Outer bearing plate for a pool robot's roller and belt drive; 8,000 a year, the same part left and right.

x runs outward from the robot's middle, y along travel, z up from the floor. The plate has to take:

- two fixed 10 mm axles ending at x = 229, at (±175, 51); roller hubs turn up to x = 212.5
- two chassis posts, ending at x = 212.5 with a diameter of 10.2 mm, at (±62, 76), for 4.2 x 16 tapping screws
- two idler pins ending at x = 215.3, clamped by 4.2 x 45 screws at (±57.4, 112.5)
- two 10 mm dowels ending at x = 215, at (±62, 37.5); rollers on them turn up to x = 208
- the side cover's 3.5 x 13 screw, on a face at x = 234, at (0, 104).

The belt pulls an axle end toward the middle with 80 N, or 350 N in a stall. Setting the robot down wet adds 55 N upward. Always wet, chlorinated. Stay above z = 15.

Five kinds of support in one part call for a moulding. PP-GF30 is stiff and takes up hardly any water, so the bores keep their places.

The plate is a shallow cup, 21 mm deep with 3 mm walls and 2 mm ribs, with two round-ended arms out to the axles. An arm's section is about 260 mm², so a stall presses it with 350 / 260 = 1.3 MPa on average.

The axles end in blind bores with 0.5 mm of end play, which capture them without screws. The chassis posts enter sockets 3 mm deep and locate the plate to within about 0.35 mm. Because they already do so, the dowels' seats are slots: 10.3 mm high to bear them, but 1.2 mm longer along y, so that no tolerance fights another. Their bosses reach in to x = 208.3 and keep the rollers on.

At the idlers the bosses stop at x = 215.3, flat against the pins, so the screws clamp them. All of it is drawn along x.

The part in build123d (millimetres):

```python
"""Side plate. Carries the ends of the axles, idler pins and guide rollers' dowels."""

import math
from functools import cache
from build123d import *

WALL = 3  # the plate's walls, and the floors under the post screws' heads
RIB_DRAFT = 0.6
FOOT = (Align.CENTER, Align.CENTER, Align.MIN)
FRAME_SCREW = (4.2, 16, 3.3, 4.6, 9)
COVER_SCREW = (3.5, 13, 2.7, 4, 7.5)
AXLE_Y, AXLE_Z = 175, 51
AXLE_D = 10
AXLE_LENGTH = 458
PITCH, WHEEL_TEETH, PULLEY_TEETH = 10, 24, 16
TRACK_TOOTH = 3.4
TRACK_RIB = 3.1
WHEEL_R, PULLEY_R = (n * PITCH / (2 * math.pi) for n in (WHEEL_TEETH, PULLEY_TEETH))
IDLER_PRESS = 0.2  # idlers and guide rollers sink so far into the track
IDLER_D = 43
IDLER_X = 186
IDLER_W = 22
IDLER_Y, IDLER_Z = 56.3, AXLE_Z + WHEEL_R + TRACK_RIB + IDLER_D / 2 - IDLER_PRESS
GUIDE_Y, GUIDE_Z = 62, AXLE_Z - WHEEL_R + TRACK_TOOTH + IDLER_D / 2 - IDLER_PRESS
JOURNAL_D = 10
JOURNAL_END = IDLER_X + IDLER_W + 0.3
HEX_LENGTH = 7
DOWEL_LENGTH = 40
DOWEL_SLOT = 1.2
THROW, THROW_ANGLE = 1.5, 45  # the two eccentric idler pins take up 4.2 of track, or give 3.4
COVER_LOW_SCREW = (0, 104)
PLATE_X, PLATE_FACE_X, ARM_Y, ARM_Z, ARM_R = 213, 234, 178, 52, 26
PLATE_KNEE, PLATE_HUMP = (82, 91), (68, 126)
PLATE_POST, POST_D, POST_X, SOCKET_DEPTH = (62, 76), 11, 212.5, 3
IDLER_BOLT = (IDLER_Y + THROW * math.cos(math.radians(THROW_ANGLE)), IDLER_Z - THROW * math.sin(math.radians(THROW_ANGLE)))
IDLER_AXES, IDLER_POSTS, GUIDE_POSTS, PLATE_POSTS = ([(s * y, z) for s in (-1, 1)] for y, z in ((IDLER_Y, IDLER_Z), IDLER_BOLT, (GUIDE_Y, GUIDE_Z), PLATE_POST))
IDLER_SCREW_X = JOURNAL_END + HEX_LENGTH + 3.7
CHASSIS_X = 175


def tan(degrees):
    return math.tan(math.radians(degrees))


def boss(d, height, mode=Mode.ADD, draft=RIB_DRAFT):
    """A drafted boss or recess at the current locations; a negative height hangs down."""
    Cone(d / 2, d / 2 - abs(height) * tan(draft), abs(height), rotation=(0 if height > 0 else 180, 0, 0), align=FOOT, mode=mode)


def bore(d, depth):
    """A straight hole from the current locations; a negative depth goes down."""
    Cylinder(d / 2, abs(depth), rotation=(0 if depth > 0 else 180, 0, 0), align=FOOT, mode=Mode.SUBTRACT)


def rib(length, width, height, mode=Mode.ADD, draft=RIB_DRAFT):
    """A drafted rib or slot at the current locations; a negative height hangs down."""
    less = abs(height) * tan(draft)
    block = Solid.make_wedge(length, abs(height), width, less, less, length - less, width - less)
    add(Rot(90 if height > 0 else -90, 0, 0) * Pos(-length / 2, 0, -width / 2) * block, mode=mode)


@cache
def plate_body(inset):
    """The right side plate's outside: two round-ended arms and a hump behind the cover."""
    with BuildPart() as body:
        with BuildSketch(Plane.YZ.offset(PLATE_X)) as outline:
            with BuildLine():
                top = Polyline((0, PLATE_HUMP[1]), PLATE_HUMP, PLATE_KNEE, tangent_to((ARM_Y, ARM_Z), ARM_R, PLATE_KNEE, 1))
                TangentArc(top @ 1, (ARM_Y, ARM_Z - ARM_R), tangent=top % 1)
                Line((ARM_Y, ARM_Z - ARM_R), (0, ARM_Z - ARM_R))
                mirror(about=Plane.YZ)
            make_face()
            fillet(outline.vertices().filter_by(lambda v: (round(abs(v.X)), round(v.Y)) in (PLATE_HUMP, PLATE_KNEE)), 16)
            if inset:
                offset(amount=-inset)
        extrude(amount=PLATE_FACE_X - PLATE_X - inset, taper=3)
        fillet(body.faces().sort_by(Axis.X)[-1].edges(), 11 - inset)
    return body.part


def tangent_to(centre, radius, point, side):
    """Where a line from the point touches the circle."""
    dy, dz = point[0] - centre[0], point[1] - centre[1]
    angle = math.atan2(dz, dy) - side * math.acos(radius / math.hypot(dy, dz))
    return centre[0] + radius * math.cos(angle), centre[1] + radius * math.sin(angle)


def dowel_sockets(x, d, depth, mode=Mode.ADD, draft=RIB_DRAFT):
    """Slotted bosses or recesses at the guide rollers: they bear the dowels' ends up, and leave them free along y."""
    with BuildSketch(Plane.YZ.offset(x)) as slots:
        with Locations(GUIDE_POSTS):
            SlotCenterToCenter(DOWEL_SLOT, d)
    extrude(slots.sketch, amount=depth, taper=draft, mode=mode)


outer, mouth, hex_end = Plane.YZ.offset(PLATE_FACE_X), POST_X - SOCKET_DEPTH, JOURNAL_END + HEX_LENGTH
axles = [(s * AXLE_Y, AXLE_Z) for s in (-1, 1)]
with BuildPart() as plate:
    add(plate_body(0))
    add(plate_body(WALL), mode=Mode.SUBTRACT)
    with BuildPart():
        with Locations(outer):
            with Locations(axles):
                boss(17, PLATE_X - PLATE_FACE_X)
            with Locations(PLATE_POSTS):
                boss(16, PLATE_X - PLATE_FACE_X)
            with Locations(IDLER_POSTS):
                boss(16, hex_end - PLATE_FACE_X)
            with Locations(COVER_LOW_SCREW):
                boss(COVER_SCREW[4], -12)
            with Locations([(y, ARM_Z + 15) for y in (-140, -105, 0, 105, 140)]):
                rib(2, 100, -17)
            with Locations((0, AXLE_Z + 5)):
                rib(2 * AXLE_Y, 2, -17)
        dowel_sockets(PLATE_FACE_X, JOURNAL_D + 4.4, PLATE_X - PLATE_FACE_X)
        add(plate_body(WALL / 2), mode=Mode.INTERSECT)
    with Locations(Plane.YZ.offset(PLATE_X)):
        with Locations(PLATE_POSTS):
            boss(15, mouth - PLATE_X)
        with Locations(axles):
            Cone(AXLE_D / 2 + 0.2, AXLE_D / 2 + 0.05, AXLE_LENGTH / 2 + 0.5 - PLATE_X, align=FOOT, mode=Mode.SUBTRACT)
            Cone(AXLE_D / 2 + 1, AXLE_D / 2 - 1, 2, align=FOOT, mode=Mode.SUBTRACT)
    with Locations([Plane.YZ.offset(mouth) * Pos(y, z) for y, z in PLATE_POSTS]):
        boss(POST_D + 0.2, SOCKET_DEPTH, Mode.SUBTRACT, 3)
    dowel_sockets(PLATE_X, JOURNAL_D + 3.9, JOURNAL_END - PLATE_X)
    dowel_sockets(JOURNAL_END, JOURNAL_D + 0.3, CHASSIS_X + DOWEL_LENGTH + 0.6 - JOURNAL_END, Mode.SUBTRACT)
    dowel_sockets(JOURNAL_END, JOURNAL_D + 1.4, 1, Mode.SUBTRACT, 45)
    dowel_sockets(JOURNAL_END, JOURNAL_D - 0.5, PLATE_FACE_X - WALL - 0.5 - JOURNAL_END, Mode.SUBTRACT, 3)
    with Locations(outer):
        for places, seat in ((PLATE_POSTS, POST_X + WALL), (IDLER_POSTS, IDLER_SCREW_X)):
            with Locations(places):
                boss(9.6, seat - PLATE_FACE_X, Mode.SUBTRACT)
                bore(FRAME_SCREW[3], POST_X - PLATE_FACE_X)
        with Locations(COVER_LOW_SCREW):
            bore(COVER_SCREW[2], -12)

result = plate.part
```
